- Impeller of the starboard water jet on a rescue board; 500 a year.
- It must pass 25 l/s at about 8 m/s, for 200 N of thrust, from 3 N m at 4,800 rpm; 6 N m at peak. Seen from astern it turns clockwise to drive ahead.
- Datum: the axis of the cross pin in the shaft; plus is forward.
- Shaft: 9.96 mm across from -21 to +3, thicker ahead of that. Behind it are an M8 thread, a lock nut and a washer of 16 mm.
- The pin is 3 mm thick and 18 mm long. It drives the impeller and takes its forward thrust.
- Casing bore: 74.1 mm at -21, widening to 74.6 mm at +3. It may sit up to 0.9 mm off the shaft's axis.
- Water with sand and bits of weed.

The casing sets the diameter. At 72 mm the tips have at least 1.05 mm of room, which covers the 0.9 mm of misalignment.

With a hub of 34 mm, the open ring is 3,160 mm², and 25 l/s pass it at 7.9 m/s. A pitch of 144 mm at 80 turns a second would advance 11.5 m/s, so the blades work with about 30 % slip.

Five blades in PA6-GF30 come out of one mould in a single shot. Seen along the axis, each covers 31 mm of the 45 mm available at the tip. They do not overlap, so the mould opens without slides. The blades are lens-shaped, thick at the root, with blunt 1.4 mm edges that fill well and stand sand.

The hub is 25 mm long and runs 1 mm past the shaft's seat, so the nut clamps the hub and not the shaft. Its front face has a slot 4.5 mm deep for the pin. Pockets from both ends thin the hub, which would shrink into hollows if it were solid.

The part in FreeCAD (millimetres):

```python
"""Right propeller."""

import math
import FreeCAD as App
import Part
from FreeCAD import Vector

SIDES = (1, -1)  # signs for the two faces and the two edges of a blade
PROP_L = 25
PROP_BORE = 10
DRIVE_PIN = 3
PIN_SLOT = 4.5
PROP_D, PROP_PITCH, PROP_BLADES, PROP_HUB, PROP_MID, HUB_CORE, HUB_CORES = 72, 144, 5, 34, PROP_L / 2, (11.2, 5.6), 3
BLADE_ROWS = [(12, 10.5, 6.4), (20, 10.5, 5), (29, 10.5, 3.7), (38, 10.5, 2.7)]  # radius, half the depth, thickness along the axis
BLADE_LAND, PARTING_LEAN = 1.4, 5  # between two blades the parting line runs down the hub at this angle
ORIGIN, AXIS = Vector(0, 0, 0), Vector(0, 0, 1)


def around(shape, count, start=0):
    """Copies of a shape, evenly spaced about the axis."""
    return [shape.rotated(ORIGIN, AXIS, start + 360 * k / count) for k in range(count)]


def straight_slot(reach, width, z):
    """A slot along x, with the centres of its ends at that reach."""
    h = width / 2
    return Part.Wire([
        Part.LineSegment(Vector(-reach, -h, z), Vector(reach, -h, z)).toShape(),
        Part.Arc(Vector(reach, -h, z), Vector(reach + h, 0, z), Vector(reach, h, z)).toShape(),
        Part.LineSegment(Vector(reach, h, z), Vector(-reach, h, z)).toShape(),
        Part.Arc(Vector(-reach, h, z), Vector(-reach - h, 0, z), Vector(-reach, -h, z)).toShape(),
    ])


def arc_slot(half_angle, width, z):
    """A slot along the circle of the hub's cores, to that angle on each side of x."""
    a, h = math.radians(half_angle), width / 2
    inner, outer = HUB_CORE[0] - h, HUB_CORE[0] + h

    def at(radius, angle):
        return Vector(radius * math.cos(angle), radius * math.sin(angle), z)

    tip = at(HUB_CORE[0], a) + Vector(-h * math.sin(a), h * math.cos(a), 0)
    return Part.Wire([
        Part.Arc(at(outer, -a), at(outer, 0), at(outer, a)).toShape(),
        Part.Arc(at(outer, a), tip, at(inner, a)).toShape(),
        Part.Arc(at(inner, a), at(inner, 0), at(inner, -a)).toShape(),
        Part.Arc(at(inner, -a), Vector(tip.x, -tip.y, z), at(outer, -a)).toShape(),
    ])


def tapered(slot, size, width, z, height, taper=1):
    """A slot carried from z through that height, narrowing by the taper on every side."""
    inset = abs(height) * math.tan(math.radians(taper))
    return Part.makeLoft([slot(size, width, z), slot(size, width - 2 * inset, z + height)], True, True)


def half_chord(radius, depth, hand):
    """Half the width in plan of a blade section on the pitch helix."""
    return hand * depth * 2 * math.pi * radius / PROP_PITCH


def under_blade(hand, reach=PROP_D / 2):
    """The room behind a blade, up to its chord, out to that radius."""
    root, depth, _ = BLADE_ROWS[0]
    h, lean = 1.15 * depth, hand * math.tan(math.radians(PARTING_LEAN))
    sections = []
    for radius in (root, reach):
        w = half_chord(radius, h, hand)
        corners = [(-w, -h), (w, h), (w + lean * (PROP_L + h), -PROP_L), (-w - lean * (PROP_L - h), -PROP_L)]
        sections.append(Part.makePolygon([Vector(radius, y, z) for y, z in corners + corners[:1]]))
    return Part.makeLoft(sections, True, True)


def hub_cores():
    """What thins the propeller's hub from astern."""
    core = tapered(arc_slot, 40, HUB_CORE[1], -PROP_MID, PROP_L - PIN_SLOT - 2.5)
    return around(core, HUB_CORES)


def moulded_propeller(hand):
    """An axial pump's impeller with lens-section blades of constant pitch; hand 1 is right-handed. The middle of the hub is at the origin."""
    base = Vector(0, 0, -PROP_MID)
    sections = []
    for radius, depth, thick in BLADE_ROWS:
        w, land = half_chord(radius, depth, hand), BLADE_LAND / 2
        edges = []
        for s in SIDES:
            edges.append(Part.Arc(
                Vector(radius, -w, s * land - depth),
                Vector(radius, 0, s * thick / 2),
                Vector(radius, w, s * land + depth)).toShape())
            edges.append(Part.LineSegment(
                Vector(radius, s * w, s * depth - land),
                Vector(radius, s * w, s * depth + land)).toShape())
        sections.append(Part.Wire(edges))
    blade = Part.makeLoft(sections, True, False, False, 8)
    # the seams of the cylinder and the cone are turned away from the blade
    rim = Part.makeCylinder(PROP_D / 2, PROP_L, base).rotated(ORIGIN, AXIS, 180)
    blade = blade.common(rim)

    # behind each blade the hub draws astern
    skirt = Part.makeCone(PROP_HUB / 2 + 0.1, PROP_HUB / 2 + 0.6, PROP_L, base).rotated(ORIGIN, AXIS, 180)
    skirt = skirt.common(under_blade(hand))
    hub = Part.makeCone(PROP_HUB / 2, PROP_HUB / 2 - 0.5, PROP_L, base)
    hub = hub.multiFuse(around(skirt, PROP_BLADES)).removeSplitter()
    propeller = hub.multiFuse(around(blade, PROP_BLADES)).removeSplitter()
    propeller = propeller.cut(hub_cores())

    # slot for the drive pin, and a pocket on each side of it
    width = DRIVE_PIN + 0.25
    pin_slot = tapered(straight_slot, HUB_CORE[0] + HUB_CORE[1] / 2 - width / 2, width, PROP_MID, -PIN_SLOT)
    pocket = tapered(arc_slot, 54, HUB_CORE[1], PROP_MID, -PIN_SLOT)
    return propeller.cut([pin_slot] + around(pocket, 2, 90))


hand = 1

propeller = moulded_propeller(hand)
bore = Part.makeCylinder(PROP_BORE / 2, PROP_L + 2, Vector(0, 0, -PROP_MID - 1))

result = propeller.cut(bore)
Part.show(result)
```
